We need the lower bracket that joins a suspension strut's tube to the steering knuckle. Take the centre of the knuckle's face as datum. The tube is 52 mm across and upright; its axis passes 49 mm inboard of the datum and its lower end lies 20 mm below it. The face is turned 12° downward from facing straight outboard. On it are two M12 bolts, 46 mm either side of the datum along the car, and a dowel at the datum that needs a 12 mm hole.

Cornering puts 6.0 kN on the face, square to the tube; a bump adds up to 15.5 kN along the tube. The bracket is welded to the tube and lives in road salt. Keep below 80 mm above the datum, where the next bracket starts. Quantity: 4,000 a year.

A channel suits this joint: its web lies flat on the knuckle and its two flanges reach back to the tube. It is 4 mm S355, 130 mm long and 41 mm wide, laser cut and bent on a press brake, so 4,000 a year need no press tool of their own.

The 12° lean is in the flanges. The upper one is about 8 mm deeper than the lower, so the web tilts while both saddles meet the tube. Each saddle has 26.1 mm radius and wraps almost half the tube. That gives two welds of about 82 mm; with a 2.8 mm throat, 15.5 kN makes 34 MPa in direct shear, before its 49 mm offset from the tube's axis adds bending.

The bends have 4 mm inside radius, one thickness. The 14 mm bolt holes come within 5.5 mm of them, so they are drilled after bending to stay round. They leave the M12 bolts 1 mm all round; the 12 mm centre hole locates the dowel.

Both flanges are at least 19 mm high all along their bends. These bends take a die about 25 mm wide, which needs a flange at least 18 mm high. The lower flange would reach the tube with ends only 9 mm high, but they would slip into the die.

The model, in CadQuery:

```python
"""Knuckle bracket. The web's face lies on z = 0 and its holes along x; the flanges rise toward the tube, the upper one at +y."""

from math import cos, radians, sin
import cadquery as cq

TUBE_D = 52
KNUCKLE_X = 49
KNUCKLE_LEAN = 12
KNUCKLE_L, KNUCKLE_W, KNUCKLE_T, KNUCKLE_R = 130, 41, 4, 4
BOLT_HOLE, BOLT_SPAN, DOWEL_HOLE = 14, 92, 12  # two M12 knuckle bolts and the knuckle's dowel
UPPER_EDGE, LOWER_EDGE, HORN_Y = 19, 19, 31  # straight part of each flange's side, at least 18 for the bending die; half width at the tube
SADDLE_R = TUBE_D / 2 + 0.1


def channel(length, width, height, t, r):
    """Bent channel along x, its back on z = 0."""
    outer = (
        cq.Workplane("XY")
        .box(length, width, height, centered=(True, True, False))
        .edges("|X and <Z")
        .fillet(r + t)
    )
    inner = (
        cq.Workplane("XY", origin=(0, 0, t))
        .box(length, width - 2 * t, height, centered=(True, True, False))
        .edges("|X and <Z")
        .fillet(r)
    )
    return outer.cut(inner)


def knuckle_flange(side):
    """Outline of the upper (+1) or lower (-1) flange, extruded from the middle of the web to its own side."""
    lean = radians(KNUCKLE_LEAN)
    near_face = side * KNUCKLE_W / 2 - (KNUCKLE_T if side > 0 else 0)
    reach = (KNUCKLE_X + near_face * sin(lean)) / cos(lean) - 0.5
    edge = UPPER_EDGE if side > 0 else LOWER_EDGE
    return (
        cq.Workplane("XZ")
        .moveTo(-KNUCKLE_L / 2, 0)
        .lineTo(KNUCKLE_L / 2, 0)
        .lineTo(KNUCKLE_L / 2, edge)
        .lineTo(HORN_Y, reach)
        .lineTo(SADDLE_R, reach)
        .threePointArc((0, reach - SADDLE_R), (-SADDLE_R, reach))
        .lineTo(-HORN_Y, reach)
        .lineTo(-KNUCKLE_L / 2, edge)
        .close()
        .extrude(-side * KNUCKLE_W)
    )


part = (
    channel(KNUCKLE_L, KNUCKLE_W, KNUCKLE_L / 2, KNUCKLE_T, KNUCKLE_R)
    .intersect(knuckle_flange(1).union(knuckle_flange(-1)))
    .faces("<Z")
    .workplane(origin=(0, 0, 0))
    .rarray(BOLT_SPAN, 1, 2, 1)
    .hole(BOLT_HOLE)
    .pushPoints([(0, 0)])
    .hole(DOWEL_HOLE)
)

result = part
```
